- Carries the panel of a flapping wing on its leading-edge bar and lets it pitch passively, up to 45° each way at 114 Hz. Return spring: about 0.13 mN·m/rad.
- Datum: x outward from the actuator's tip, y up from the bar's axis, in mm.
- Bar: 0.3 square, ending at x = 37.5; a root fitting covers it to x = 3.5.
- Two 0.02 mm metal foils are hot-bonded to one face. One is a strip 0.4 wide on y = 0, x = 4.2 to 37.5. The other has a spar 0.35 wide on y = -1.135, x = 6.8 to 38.4, a rib at each end, and two curved veins from the spar at x = 14 and 24, four fifths of the way to (21.5, -10.1) and (30.1, -8.8).
- A membrane 0.002 mm thick, bonded to the other face, needs support round its edge: (6.8, -0.96), (7.2, -5.4), (11.6, -11.2), those last two points, (37.2, -6.3), (38.4, -2.5), (38.4, -0.96). At that last corner membrane and foil are rounded to a radius of 0.9.
- Every milligram counts. 120 a year.

A separate hinge would have to be aligned and glued, and glue in it would ruin the spring rate. I cut strip, hinge, veins and rim as one layer of 0.1 mm PET by laser. Its coating bonds only where a hot foil presses it, so the hinge stays clean.

Between strip and spar there is 0.76 mm. That takes a beam 0.36 mm wide between two round-ended slits of 0.2 mm. Each beam is 3.4 mm long and leaves the strip at one end and the spar at the other, so pitching twists it. Four of them, spread along the span, give 4 × 1.1 GPa × 9.9e-5 mm⁴ / 3.4 mm = 0.13 N·mm/rad, as asked.

The veins taper from 0.6 mm at the spar to the 0.1 mm of the rim, because weight far from the hinge costs most. Small stubs on strip and ribs are where tabs hold the film in its sheet until the layers are bonded.

The part in build123d (millimetres):

```python
"""Hinge film."""

from build123d import *

CUT_R = 0.1                     # inside corners of laser-cut foils
BAR_X = 1.5
BAR_L = 36
BAR_END = BAR_X + BAR_L
FILM_T = 0.1
EDGE_X, EDGE_W, PATCH_L, PATCH_W = 4.2, 0.4, 1.8, 0.85
BEAMS, BEAM_L, BEAM_W, POST_W, SLIT_W = 4, 3.4, 0.36, 0.5, 0.2
SPAR_X, SPAR_W, SPAR_TOP = 6.8, 0.35, -EDGE_W / 2 - BEAM_W - 2 * SLIT_W
SPAR_Y, BEAM_Y = SPAR_TOP - SPAR_W / 2, (SPAR_TOP - EDGE_W / 2) / 2
HINGE_L = BEAM_L + 2 * POST_W
BEAM_PITCH = (BAR_END - SPAR_X - HINGE_L) / (BEAMS - 1)
SHOULDER_R = 0.9
ROOT_RIB = [(SPAR_X, SPAR_TOP), (7.2, -5.4), (11.6, -11.2)]
TIP_RIB = [(37.2, -6.3), (BAR_END + SHOULDER_R, -2.5), (BAR_END + SHOULDER_R, SPAR_TOP)]
VEINS = [[(14, SPAR_TOP), (19.9, -4.9), (21.5, -10.1)], [(24, SPAR_TOP), (28.9, -5.0), (30.1, -8.8)]]
PANEL = [*ROOT_RIB, *[points[-1] for points in VEINS], *TIP_RIB]
VEIN_W, RIB_W, RIM_W = 0.6, 0.2, 0.1        # a vein tapers from its width at the spar to that of the rim
TIP_RIB_END = -3.5
TAB_Y, STUB_L, STUB_W = -2.1, 0.35, 0.15    # stubs of the tabs that hold a layer in its sheet until the wing is bonded
EDGE_TABS = (7.2, BAR_END - 0.8)


def inside_corners(face):
    """The sharp vertices at which a face wraps more than half way round."""
    found = []
    for corner in face.vertices():
        spot = Vector(corner)
        a, b = [edge % end * (1 - 2 * end) for edge in face.edges() for end in (0, 1) if (edge @ end - spot).length < 1e-5]
        if (a + b).length > 0.6 and not face.is_inside(spot + (a + b).normalized() * 0.01):
            found.append(corner)
    return found


def band(start, end, y, width):
    with BuildSketch(mode=Mode.PRIVATE) as sketch:
        with Locations((start, y)):
            Rectangle(end - start, width, align=(Align.MIN, Align.CENTER))
    return sketch.sketch


def panel(inset=0):
    with BuildSketch(mode=Mode.PRIVATE) as sketch:
        Polygon(*PANEL, align=None)
        fillet(sketch.vertices().sort_by_distance((*TIP_RIB[-1], 0))[0], SHOULDER_R)
        if inset:
            offset(amount=-inset, kind=Kind.INTERSECTION)
    return sketch.sketch


def vein(points, share=1):
    """A crescent along the arc through three points."""
    arc = Edge.make_three_point_arc(*points)
    flanks = [[arc @ u + (arc % u).cross(Vector(0, 0, side)) * (VEIN_W + (RIM_W - VEIN_W) * u) / 2 for u in (0, share / 2, share)] for side in (-1, 1)]
    with BuildSketch(mode=Mode.PRIVATE) as sketch:
        with BuildLine():
            for flank in flanks:
                ThreePointArc(*flank)
            for end in (0, -1):
                Line(flanks[0][end], flanks[1][end])
        make_face()
    return sketch.sketch


def panel_tabs():
    """Where the tabs of the root rib and the tip rib are cut, and the way that each points."""
    return [((SPAR_X - STUB_L, TAB_Y), 180), ((TIP_RIB[-1][0] + STUB_L, TAB_Y), 0)]


def edge_tabs():
    return [((x, EDGE_W / 2 + STUB_L / 2), 90) for x in EDGE_TABS]


def stubs(tabs, length):
    with BuildSketch(mode=Mode.PRIVATE) as sketch:
        with Locations(*[Pos(*end) * Rot(0, 0, heading) for end, heading in tabs]):
            Rectangle(length, STUB_W, align=(Align.MAX, Align.CENTER))
    return sketch.sketch


def skeleton(share=1):
    """The panel's spar, root rib and tip rib, with so much of each vein."""
    with BuildSketch(mode=Mode.PRIVATE) as sketch:
        add(panel())
        add(panel(RIB_W), mode=Mode.SUBTRACT)
        # the root rib ends at its knee
        knee, foot = ROOT_RIB[1][1], ROOT_RIB[-1][1]
        Polygon((SPAR_X, knee), (SPAR_X, foot), (TIP_RIB[-1][0], foot), (TIP_RIB[-1][0], TIP_RIB_END), align=None, mode=Mode.SUBTRACT)
        add(band(SPAR_X, BAR_END + SHOULDER_R, SPAR_Y, SPAR_W))
        for points in VEINS:
            add(vein(points, share))
        add(panel(), mode=Mode.INTERSECT)
        add(stubs(panel_tabs(), STUB_L + RIB_W))
        fillet(inside_corners(sketch.face()), CUT_R)
    return sketch.sketch


def edge_strip():
    with BuildSketch(mode=Mode.PRIVATE) as sketch:
        add(band(EDGE_X, BAR_END, 0, EDGE_W))
        add(stubs(edge_tabs(), STUB_L))
        fillet(inside_corners(sketch.face()), CUT_R)
    return sketch.sketch


with BuildPart() as film:
    with BuildSketch():
        # rim and skeleton of the panel
        add(panel())
        add(panel(RIM_W), mode=Mode.SUBTRACT)
        add(skeleton())
        # strip along the leading-edge bar
        add(edge_strip())
        add(band(EDGE_X, EDGE_X + PATCH_L, 0, PATCH_W))
        # torsion beams: two round-ended slits leave each on the strip by one end and on the spar by the other, left and right in turn
        for k in range(BEAMS):
            middle, hand = SPAR_X + HINGE_L / 2 + k * BEAM_PITCH, 1 if k % 2 else -1
            add(band(middle - HINGE_L / 2, middle + HINGE_L / 2, BEAM_Y, BEAM_W + 2 * SLIT_W))
            with Locations(*[(middle + side * hand * POST_W, BEAM_Y + side * (BEAM_W + SLIT_W) / 2) for side in (-1, 1)]):
                SlotOverall(HINGE_L, SLIT_W, mode=Mode.SUBTRACT)
    extrude(amount=FILM_T)

result = film.part
```
